Each storage rack stands on a foot that an operator sets on the turntable by hand, partly by feel. We need 400 feet a year.

Take x outward from the carousel's axis and heights from the turntable. Two 6 mm pins stand 8 high at x = 178 and 236, with noses tapering to 2.6. The inner one is relieved and locates only sideways. An M5 thread at x = 254 takes a thumb screw.

The rack's two side walls rest on the foot with flanges, which have M4 nuts at x = 166 and 246, y = ±35. The rack's back, 35 wide, bears on the foot's inner edge at x = 139.5, with M3 screws at y = ±9, 4 high.

Racks stand 36° apart, so keep inside that wedge and within x = 270. A full rack weighs 6.5 kg. An emergency stop pushes it sideways at 1.4 m/s², about 320 up.

A foot placed by feel has to find its pins. Each 6.1 hole opens below into a 10 mm countersink, so the tapered noses are caught up to 3.7 mm off centre.

The plate is 8 mm 5052, laser-cut to 126.5 x 88. Thickness comes from the inner edge, where M3 threads for the rack's back are tapped at mid-height with 2.5 of metal above and below. At x = 139.5 the wedge is 90.6 wide, so neighbouring feet, with their corners rounded at R4, clear each other by about 4.6.

Four M4 screws for the side walls enter from below. Their heads are countersunk, because the foot must lie flat on the turntable.

The sideways push tips the rack with 6.5 x 1.4 x 0.32 = 2.9 N m, while its weight resists with 2.8. So the thumb screw is needed, through a 5.5 hole near the front, where fingers reach it. A window of 34 x 48 saves 34 g.

CAD program (build123d, mm):

```python
"""Rack foot."""

from functools import cache
from build123d import *

DOWN = (0, 0, -1)
LEFT = (-1, 0, 0)
HANGING = (Align.CENTER, Align.CENTER, Align.MAX)
CUT = Mode.SUBTRACT
SIDES = (-1, 1)
CLEARANCE = {2.5: 2.9, 3: 3.4, 4: 4.5, 5: 5.5, 6: 6.6, 8: 9}
CONE_HEAD = 2.24  # ISO 10642, in diameters
RACK_BACK = 139.5
RACK_MID = 210
RACK_FOOT_T = 8
RACK_FOOT_W = 88
RACK_FOOT_FRONT = 266
RACK_SCREW_X, RACK_SCREW_Y = (166, 246), 35
SPINE_SCREW_Y = 9
RACK_PIN_X, RACK_PIN_D, RACK_CLAMP_X = (178, 236), 6, 254
RACK_PIN_SINK = 10


def facing(way, points):
    """Places whose z looks out of a face: for a hole that starts there, or a screw that bears there."""
    return [Plane(origin=point, z_dir=way).location for point in points]


def below(z, points):
    return facing(DOWN, [(x, y, z) for x, y in points])


def holes(places, d, depth):
    with Locations(*places):
        Cylinder(d / 2, depth, align=HANGING, mode=CUT)


def countersunk(places, screw, depth, sink=0):
    holes(places, CLEARANCE[screw], depth)
    with Locations(*places):
        Cone(screw / 2, CONE_HEAD * screw / 2 + sink, (CONE_HEAD - 1) * screw / 2 + sink, align=HANGING, mode=CUT)


@cache
def make_rack_foot():
    """Drops over two pointed pins of the turntable, which its countersinks find; a thumb screw clamps it.
    x = 0 lies 210 outward from the carousel's axis, z = 0 on the turntable."""
    pins, hole = below(0, [(x - RACK_MID, 0) for x in RACK_PIN_X]), RACK_PIN_D + 0.1
    with BuildPart() as foot:
        with BuildSketch():
            with Locations(((RACK_BACK + RACK_FOOT_FRONT) / 2 - RACK_MID, 0)):
                RectangleRounded(RACK_FOOT_FRONT - RACK_BACK, RACK_FOOT_W, 4)
            with Locations((sum(RACK_PIN_X) / 2 - RACK_MID, 0)):
                RectangleRounded(34, 48, 8, mode=CUT)
        extrude(amount=RACK_FOOT_T)
        holes(pins, hole, RACK_FOOT_T)
        with Locations(*pins):
            Cone(hole / 2, RACK_PIN_SINK / 2, (RACK_PIN_SINK - hole) / 2, align=HANGING, mode=CUT)
        holes(below(0, [(RACK_CLAMP_X - RACK_MID, 0)]), CLEARANCE[5], RACK_FOOT_T)
        holes(facing(LEFT, [(RACK_BACK - RACK_MID, side * SPINE_SCREW_Y, RACK_FOOT_T / 2) for side in SIDES]), 3, 9)
        countersunk(below(0, [(x - RACK_MID, side * RACK_SCREW_Y) for x in RACK_SCREW_X for side in SIDES]), 4, RACK_FOOT_T)
    return foot.part


result = make_rack_foot()
```
